The toy car's face sits on a neck at the front of its plate. Children build it with a small screwdriver, and the face should look up at them.

From the midpoint of the foot's screws, on the plate's top:
- foot screws at ±2.5 mm across, with 2.3 mm threads, driven straight down with a driver 6 mm across;
- head screws, a pair 5 mm apart, about 43 mm up and 4 mm to the rear;
- the head tilts up by 25 to 30° there;
- the head lies behind the neck and weighs about 2 g with its eyes.

The neck should also serve in other kits, which use hole pairs 5 mm apart. The child may shape it by hand, but needs no tool for that. It must keep its shape in play. 100,000 a year, used indoors.

In its final place the neck leans back over the foot's screws, where no straight driver can reach them. So the neck is a steel strip that is screwed down upright and then curved back by hand.

DC01, 0.5 mm thick and 10 mm wide, suits this. At a yield of 250 MPa it bends at 250 × 5.2 × 0.5²/4 = 81 N mm across a pair of holes and at 156 N mm between pairs, so 3 to 5 N at 30 mm is enough. Curved to 30 mm radius, its skin strains by 0.8%, well past yield, so it keeps the shape under the head's weight. A harder knock in play bends it again, and the child has to reset it. The curve ends 27° back.

Upright, the strip stands 5.5 mm from the screws' axes and clears a 6 mm driver.

Eleven pairs of 2.4 mm holes, 5 mm apart, run along it for other kits. The foot's fold passes through the second pair, which leaves 5.2 mm of metal to bend. Piercing, cutting and folding share one die, and the free corners are rounded by 1.5 mm. The die leaves burrs along the edges and holes, which can cut the fingers that curve the strip, and bare DC01 rusts from handling. So the folded strips are tumbled until no burr is left, and then nickel-plated.

The model, in CadQuery:

```python
"""Neck. As set: it is screwed down upright, 5.5 clear of its screws' axes, and then curved back between finger and thumb."""

import math
import cadquery as cq

GRID = 5
CLEAR_D = 2.4
SHEET_T, BEND_R = 0.5, 0.5      # DC01; once folded, tumbled until no burr is left, then nickel-plated
NECK_W, NECK_ROWS, NECK_CORNER_R = 10, 11, 1.5
NECK_FOLD_AT = 5.5              # along the strip from the foot's holes
NECK_STRAIGHT, NECK_CURVE_R, NECK_LEAN = 17, 30, 27
K_TIGHT, K_WIDE = 0.38, 0.5     # neutral line of a tight and of a wide bend
NECK_FOLD_L = math.pi / 2 * (BEND_R + K_TIGHT * SHEET_T)
NECK_FOOT = NECK_FOLD_AT - NECK_FOLD_L / 2
NECK_CURVE_FROM = NECK_FOOT + NECK_FOLD_L + NECK_STRAIGHT
NECK_CURVE_L = math.radians(NECK_LEAN) * (NECK_CURVE_R + K_WIDE * SHEET_T)
NECK_TOP_ROW = (NECK_ROWS - 1) * GRID
PAIR = (-GRID / 2, GRID / 2)


def neck_plane(along):
    """The neck's back face at that length of strip from the foot's holes, above the fold; z points forward."""
    share = min(max((along - NECK_CURVE_FROM) / NECK_CURVE_L, 0), 1)
    lean, straight = math.radians(NECK_LEAN) * share, along - NECK_CURVE_FROM - share * NECK_CURVE_L
    y = -NECK_FOOT - BEND_R + NECK_CURVE_R * (1 - math.cos(lean)) + straight * math.sin(lean)
    z = SHEET_T + BEND_R + NECK_STRAIGHT + NECK_CURVE_R * math.sin(lean) + straight * math.cos(lean)
    return cq.Plane(origin=(0, y, z), xDir=(1, 0, 0), normal=(0, -math.cos(lean), math.sin(lean)))


def side_point(along, depth):
    """The point (y, z) at that length of strip, that deep into the sheet from the neck's back face."""
    p = neck_plane(along).toWorldCoords((0, 0, depth))
    return p.y, p.z


fold_end = NECK_FOOT + NECK_FOLD_L
curve_end = NECK_CURVE_FROM + NECK_CURVE_L
tip = NECK_TOP_ROW + GRID / 2

neck = (
    cq.Workplane("YZ")
    .moveTo(GRID / 2, 0)
    .lineTo(-NECK_FOOT, 0)
    .tangentArcPoint(side_point(fold_end, SHEET_T), relative=False)
    .lineTo(*side_point(NECK_CURVE_FROM, SHEET_T))
    .tangentArcPoint(side_point(curve_end, SHEET_T), relative=False)
    .lineTo(*side_point(tip, SHEET_T))
    .lineTo(*side_point(tip, 0))
    .lineTo(*side_point(curve_end, 0))
    .tangentArcPoint(side_point(NECK_CURVE_FROM, 0), relative=False)
    .lineTo(*side_point(fold_end, 0))
    .tangentArcPoint((-NECK_FOOT, SHEET_T), relative=False)
    .lineTo(GRID / 2, SHEET_T)
    .close()
    .extrude(NECK_W / 2, both=True)
)

# the corners of the foot and of the top
neck = neck.edges().filter(lambda e: abs(e.Length() - SHEET_T) < 0.01).fillet(NECK_CORNER_R)

neck = neck.cut(
    cq.Workplane("XY")
    .pushPoints([(x, y) for x in PAIR for y in (0, -GRID)])
    .circle(CLEAR_D / 2)
    .extrude(SHEET_T + BEND_R + 0.1)
)
for row in range(2, NECK_ROWS):
    neck = neck.cut(
        cq.Workplane(neck_plane(row * GRID))
        .pushPoints([(x, 0) for x in PAIR])
        .circle(CLEAR_D / 2)
        .extrude(2 * SHEET_T, both=True)
    )

result = neck
```
